If control fails, a robot's shoulder must run into something solid. This part is that stop, at one end of the travel.

- It stands on a machined face of the iron turret, over an M16 thread 24 mm deep.
- A lug on the swinging arm strikes it from the side, 228 mm from the shoulder's axis. The lug's end passes 22 mm above the face.
- The arm itself passes about 60 mm above the face, which limits the part with whatever holds it.
- Load: the drive pushing at its peak of 7,000 N m, so 7,000 / 0.228 = 31 kN. An impact at speed may deform the part.
- It must be replaceable after a crash, with hand tools.
- Indoors. One per robot, 40 a year.

I make it a thick sleeve under one M16 × 60 screw with a hardened washer: turned from S235, drilled, faced and blackened. A round part needs no clocking, and one screw changes it.

At 36 mm high it overlaps the lug by 14 mm. With the 3 mm washer and the 16 mm screw head it reaches 55 mm, under the arm's 60.

The lug bears about 29 mm above the face, so the foot sees 31 kN × 29 mm = 0.9 kN m. Inside its chamfers the foot's face measures 38 mm outside and 19.5 mm inside, so the section modulus is 5,010 mm³, and the bending stress about 178 MPa. The screw's clamping presses on top of that, so the far edge of the foot passes the steel's 235 MPa yield and dents.

Friction under the screw holds 20 kN at most. At 31 kN the sleeve can therefore shift by the hole's 0.75 mm, until it bears on the screw. For a crash stop I accept both. Both ends have 1 mm chamfers, so that it sits flat.

The washer under the screw head is 30 mm wide and 3 mm thick. Those 20 kN take a class 12.9 screw tightened to about 130 kN, and its bare 24 mm head would bear on only 154 mm² round the chamfered bore. That is about 840 MPa, where S235 stands about 490, so the head would sink in and the clamping fade. The washer spreads the force over 408 mm², or about 320 MPa. Through washer and sleeve, the 60 mm screw reaches 21 mm into the turret, within the thread's 24.

CAD program (build123d, mm):

```python
"""Stop boss."""

from build123d import *

STOP_BOSS = (17.5, 40, 36)  # bore, outside, height; held by an M16 x 60 screw, class 12.9, on a hardened washer 30 x 3


def half_section(outer, inner=(), start=0.0, edge=0.5):
    """Corners (r, z) of a turned piece. outer, inner: (diameter, z at which it ends); outside corners are chamfered."""
    def steps(rows):
        return [(d / 2, z) for (d, end), begin in zip(rows, [start, *(z for _, z in rows)]) for z in (begin, end)]
    ring, out = steps(outer) + steps(inner or [(0, outer[-1][1])])[::-1], []
    for before, p, after in zip(ring[-1:] + ring, ring, ring[1:] + ring):
        a, b = Vector(*before) - Vector(*p), Vector(*after) - Vector(*p)
        if p[0] and b.cross(a).Z > 0:
            c = min(edge, 0.4 * a.length, 0.4 * b.length)
            out += [(p[0] + c * v.X / v.length, p[1] + c * v.Y / v.length) for v in (a, b)]
        else:
            out.append(p)
    return out


def profile(corners):
    return Face(Wire.make_polygon([(r, 0, z) for r, z in corners]))


def make_ring(bore, outside, width, edge=0.3):
    """A plain turned ring, standing on z = 0, the face that lies on the turret."""
    with BuildPart() as ring:
        revolve(profile(half_section([(outside, width)], [(bore, width)], edge=edge)), Axis.Z)
    return ring.part


result = make_ring(*STOP_BOSS, 1)
```
